This is the rear floor of a driverless vehicle; 50 a year. x is measured rearward from the drive axle, y from the centreline, positive to the left when facing forward.

It spans the sills' inner faces at y = ±269. The wheels' swing arms reach back to x = 160; the rear skirt begins at 607. A cross wall stands on it with its front face at x = 168.5.

From below:
- two swivel castors at x = 440, y = ±218, whose wheels trail by 26 mm: M6 at ±24 both ways, 8 mm of screw
- two brake calipers, M6 screws from above at x = 186, y = ±157 and ±233, needing sideways adjustment

From above:
- 19 kg battery, M6 at x = 201 and 471, y = ±136
- M4 for small units at (187.5, ±182), (262.5, ±182), (322.5, -215), (397.5, -215), (555, 162.5), (555, 237.5), (560, ±47.5), (582, -97.5), (582, -202.5)

A castor brings up to 600 N. Sprung drive wheels push the body up with 1,000 N, so at least 15 kg of dead weight is welcome here.

The request for dead weight decides the thickness. At 10 mm, a plate of 433.5 x 538 mm in S235 weighs about 18 kg, low down and with no separate ballast to fasten.

The same thickness takes the threads. Castor and battery screws get their 8 mm directly in the plate, so there are no nuts to hold in a closed bay. The caliper holes are plain, 7.5 mm for M6, which lets each caliper shift 0.75 mm to find its blade before it is tightened.

The castors sit 51 mm from the welded sill, and their wheels can trail 26 mm further in. Even if a 100 mm strip carried one alone, 600 × 77 / 1,667 mm³ = 28 MPa.

The front edge is at x = 162.5: 6 mm past the cross wall, which gives a ledge to weld on, and at least 2.5 mm clear of the swing arms. The blank is laser cut, the threads are drilled and tapped, and it is coated with the welded chassis.

The model, in OpenSCAD:

```openscad
// Rear floor. x is positive forward here, so the floor lies at negative x; y is positive to the left, and z = 0 is the underside.

$fn = 96;
eps = 0.01;

EDGE_BREAK = 0.3;  // on cut edges that a hand meets; the holes lie under a head, a bezel or a weld
STEEL_T = 3;
FLOOR_T = 10;  // the floors are the ballast that keeps the castors down against the wheel springs
SILL_Y = 272;
BAY_Y = SILL_Y - STEEL_T;
BULKHEAD_X = 170;
DRIVE_BAY = BULKHEAD_X - STEEL_T / 2;
SWING_Y = 190;
SWING_T = 10;
CALIPER_HOLE = 7.5;
CALIPER_SCREWS = [[-186, -38], [-186, 38]];
CALIPERS = [for (side = [-1, 1]) [0, side * (SWING_Y + SWING_T / 2)]];
CASTORS = [for (y = [-218, 218]) [-440, y]];
CASTOR_HOLES = [for (x = [-24, 24], y = [-24, 24]) [x, y]];
BATTERY_X = -336;
BATTERY_SCREWS = [for (x = [-135, 135], y = [-136, 136]) [x, y]];
PIN_X = -225;
PIN_Y = 182;
FLOOR_END = 596;
CORNER_R = 12;
EAR = 14;

// position, turn about z, length between the ears
REAR_UNITS = [
    [[-560, 0], 90, 80],           // Scanner
    [[-555, 200], 90, 60],         // Main breaker
    [[-582, -150], 90, 90],        // Charging contacts
    [[-360, -215], 0, 60],         // Charge diode
    [[PIN_X, -PIN_Y], 0, 60],      // Pin actuator 1
    [[PIN_X, PIN_Y], 180, 60],     // Pin actuator 2
];

module plate(x0, x1, y0, y1, t, radius, edge) {
    hull()
        for (x = [x0 + radius, x1 - radius], y = [y0 + radius, y1 - radius])
            translate([x, y, 0]) {
                cylinder(r = radius - edge, h = t);
                translate([0, 0, edge]) cylinder(r = radius, h = t - 2 * edge);
            }
}

module holes(places, d) {
    for (p = places)
        translate([p[0], p[1], -eps]) cylinder(d = d, h = FLOOR_T + 2 * eps);
}

module ear_screws(length, d) {
    holes([for (side = [-1, 1]) [side * (length + EAR + 1) / 2, 0]], d);
}

difference() {
    plate(-FLOOR_END, -(DRIVE_BAY - 6), -BAY_Y, BAY_Y, FLOOR_T, CORNER_R, EDGE_BREAK);

    holes([for (c = CASTORS, p = CASTOR_HOLES) c + p], 6);

    for (unit = REAR_UNITS)
        translate(unit[0]) rotate(unit[1]) ear_screws(unit[2], 4);

    holes([for (p = BATTERY_SCREWS) [BATTERY_X, 0] + p], 6);
    holes([for (c = CALIPERS, p = CALIPER_SCREWS) c + p], CALIPER_HOLE);
}
```
